If a robot's control fails, its turning base must still stop. A steel tooth turns with the robot, and this fixed part catches it from either side.

Requirements, heights from the top of the deck, radii from the turning axis:

- The moving tooth sweeps radius 58.5 to 70.5 and height 1.6 to 9.5 mm. Above 9.5 its carrier passes over.
- The deck is cast aluminium, 15 mm thick here, and may be pocketed and tapped from above.
- Room: radius 57 to 75.
- A urethane sleeve with a 2 mm wall will be slipped over the striking faces.
- Torque to hold: 250 N m, either way, with shock on top.
- Worst approach: 370° a second, with 7 kg at 1,160 mm from the turning axis: the wrist's axis reaches 911, and the load's centre may lie 250 beyond it.
- Surroundings: inside a sealed base, slightly oily.
- Quantity: 3,000 a year.

At a radius of 66 mm, 250 N m is 3.8 kN. Screws alone shouldn't take that in shear, so the block is let about 7 mm into the deck and pushes on the pocket's end: 3,790 / (12 × 7.08) = 45 MPa on the aluminium.

It's an arc from radius 60 to 72 with round ends, which an end mill can match in the pocket. The tooth in its middle is 8 mm thick and rises to 8.8 mm above the deck, 0.7 below the passing carrier. The load acts 4.7 mm above its root, so it bends with 3,790 × 4.7 / (12 × 8² / 6) = 140 MPa. Quenched and tempered 42CrMo4 leaves several times that for shock.

A crash at full speed asks for more. 7 kg at 1,160 mm and 370° a second carry 196 J. Even if sleeve and arm together gave 5 mm at the tooth, the mean force would be 196 / 0.005 = 39 kN, over ten times the 3.8 kN. That presses on the aluminium with 460 MPa, where it yields at about 200, and bends the tooth with 1,430, where the steel breaks at about 1,100. So the block holds the drive after a slow approach, but can't be trusted to stop a runaway arm by itself. A stop that gives way has to come first. With some 125 J for the arm and its spinning drive, and 65 J that the motor adds over 15° of turn, it must take 196 + 125 + 65 = 386 J.

The shoulder's designer is therefore asked for a 22 mm pin of S355 steel that hangs free for 45 mm outside the base, 105 mm from the turning axis. The base's designer is asked for a lug that the pin strikes from either side, 15° before the block is reached, with its top edge 35 mm below the pin's root. Those 15° come off the robot's range each way. Steel that flows at 450 MPa bends with 450 × 22³ / 6 = 800,000 N mm, or 800 N m, so 386 J bend the pin by 386 / 800 = 0.48 rad, or 28°. It gives way by 35 × tan 28° = 19 mm, which is 10° of turn, and the arm stops short of the block. The bending pin pushes with 800 / 0.035 = 23 kN, but S355 may be as strong as 630 MPa, so pin seat and lug must hold 23 × 630 / 450 = 32 kN. The drive's 250 N m load the pin with only 83 N m, and it yields from about 360. Once bent, it's replaced. The block relies on pin and lug: without them, a runaway at full speed can still break it.

The wings beside the tooth are 7.6 mm high and hold two sunk M5 screws, which only keep the block from tipping out. The arc is laser cut from 15.88 mm plate; tooth and holes are milled. Rolled plate can be 0.8 mm too thick, which would use up the 0.7 mm under the carrier, so the tooth's top is then milled down to 15.88 mm above the underside. Oil is protection enough inside the base.

The part in OpenSCAD (millimetres):

```openscad
// Stop block. Z is the turning axis and points up; Z = 0 is the block's underside, 7.08 mm below the top of the deck.

$fn = 96;

CLEARANCE = 5.5;
HEAD = 8.5;
STOP_PLATE = 15.88;
STOP_BLOCK = [60, 72, 14];  // inner radius, outer radius, half angle
STOP_BLOCK_HIGH = 7.6;
STOP_TOOTH = 8;
STOP_SCREW = 5;
PLAY = 1;
eps = 0.1;

function polar(r, angle) = r * [cos(angle), sin(angle)];

function arc(r, from, to, steps, about = [0, 0]) =
    [for (k = [0:steps]) about + polar(r, from + (to - from) * k / steps)];

// Part of a ring about the origin, either side of X, with round ends.
module bow(inner, outer, half) {
    middle = (inner + outer) / 2;
    r = (outer - inner) / 2;
    steps = $fn / 2;
    cap = 180 / steps;
    polygon(concat(
        arc(outer, -half, half, steps),
        arc(r, half + cap, half + 180 - cap, steps - 2, polar(middle, half)),
        arc(inner, half, -half, steps),
        arc(r, 180 - half + cap, 360 - half - cap, steps - 2, polar(middle, -half))
    ));
}

module either_side(wide) {
    for (way = [1, -1])
        translate([STOP_BLOCK[0], way * (wide / 2 + 30)])
            square([80, 60], center = true);
}

module sunk_screw() {
    translate([0, 0, -eps])
        cylinder(d = CLEARANCE, h = STOP_BLOCK_HIGH);
    translate([0, 0, STOP_BLOCK_HIGH - STOP_SCREW])
        cylinder(d = HEAD + PLAY, h = STOP_SCREW + eps);
}

// Its tooth stands between two sunk screws.
module stop_block() {
    difference() {
        linear_extrude(STOP_PLATE)
            bow(STOP_BLOCK[0], STOP_BLOCK[1], STOP_BLOCK[2]);

        translate([0, 0, STOP_BLOCK_HIGH])
            linear_extrude(STOP_PLATE - STOP_BLOCK_HIGH + eps)
                either_side(STOP_TOOTH);

        for (way = [1, -1])
            translate(polar((STOP_BLOCK[0] + STOP_BLOCK[1]) / 2, way * STOP_BLOCK[2]))
                sunk_screw();
    }
}

stop_block();
```
